The control panel of a laboratory cabinet needs a clean, wipeable face over its sheet-metal fascia. One per cabinet, 200 a year, wiped daily with isopropanol.

The fascia is flat over a height of 41 mm between two bends. From the panel's centre, x right, y up, in mm:

- Two displays, 37.6 x 19, at x -44 and -3, faces flush with the fascia.
- Five oval keys, 12 x 9, at (33, 0), (49, 0), (49, 11.5), (49, -11.5) and (65, 0). They stand 1.5 proud and move.
- Two lamps, 3 in diameter, at (-90, 9) and (-90, -9).
- Four flush fastener ends, 4.2 in diameter, at (-102, 0), (28, -13), (68, 13) and (103, 0). These should be hidden.

The fascia's openings are 0.8 larger than displays and keys, and 0.6 larger than the lamps.

Polyester film (PET) stands up to isopropanol and can be cut to any outline without a die, which suits 200 pieces. I choose 0.5 mm: the keys still stand 1 mm above it, and it is stiff enough to lay down straight despite its openings.

The outline is 214 x 39 mm with 1 mm corners. In height it leaves 1 mm of flat fascia at each bend, so no edge is forced over a curve and lifts. In length it covers the outermost fastener ends with about 2 mm to spare.

The openings repeat those of the fascia: 38.4 x 19.8 mm for the displays, 12.8 x 9.8 mm ovals for the keys and 3.6 mm holes for the lamps. Keys can then move without rubbing on the film.

The narrowest webs are the 1.7 mm between the three stacked keys. They need care when the film is peeled and stuck on.

The part in FreeCAD (millimetres):

```python
"""Overlay."""

import FreeCAD as App
import Part
from FreeCAD import Vector

PANEL_W = 214
PANEL_H = 39
FILM = 0.5
DISPLAY, DISPLAYS = (37.6, 19, 8), [(-44, 0), (-3, 0)]
KEY_W, KEY_H, KEYS = 12, 9, [(33, 0), (49, 11.5), (49, 0), (49, -11.5), (65, 0)]
LAMP_D, LAMPS = 3, [(-90, 9), (-90, -9)]


def slot(length, width, x, y):
    r = width / 2
    s = length / 2 - r
    edges = [
        Part.LineSegment(Vector(x - s, y - r, 0), Vector(x + s, y - r, 0)),
        Part.Arc(Vector(x + s, y - r, 0), Vector(x + s + r, y, 0), Vector(x + s, y + r, 0)),
        Part.LineSegment(Vector(x + s, y + r, 0), Vector(x - s, y + r, 0)),
        Part.Arc(Vector(x - s, y + r, 0), Vector(x - s - r, y, 0), Vector(x - s, y - r, 0)),
    ]
    wire = Part.Wire([e.toShape() for e in edges])
    return Part.Face(wire).extrude(Vector(0, 0, FILM))


def panel_openings():
    w, h = DISPLAY[0] + 0.8, DISPLAY[1] + 0.8
    openings = [Part.makeBox(w, h, FILM, Vector(x - w / 2, y - h / 2, 0)) for x, y in DISPLAYS]
    openings += [slot(KEY_W + 0.8, KEY_H + 0.8, x, y) for x, y in KEYS]
    openings += [Part.makeCylinder(LAMP_D / 2 + 0.3, FILM, Vector(x, y, 0)) for x, y in LAMPS]
    return openings


overlay = Part.makeBox(PANEL_W, PANEL_H, FILM, Vector(-PANEL_W / 2, -PANEL_H / 2, 0))
corners = [e for e in overlay.Edges if abs(e.Vertexes[0].Z - e.Vertexes[1].Z) > FILM / 2]
overlay = overlay.makeFillet(1, corners)
overlay = overlay.cut(panel_openings())

result = overlay
Part.show(result)
```
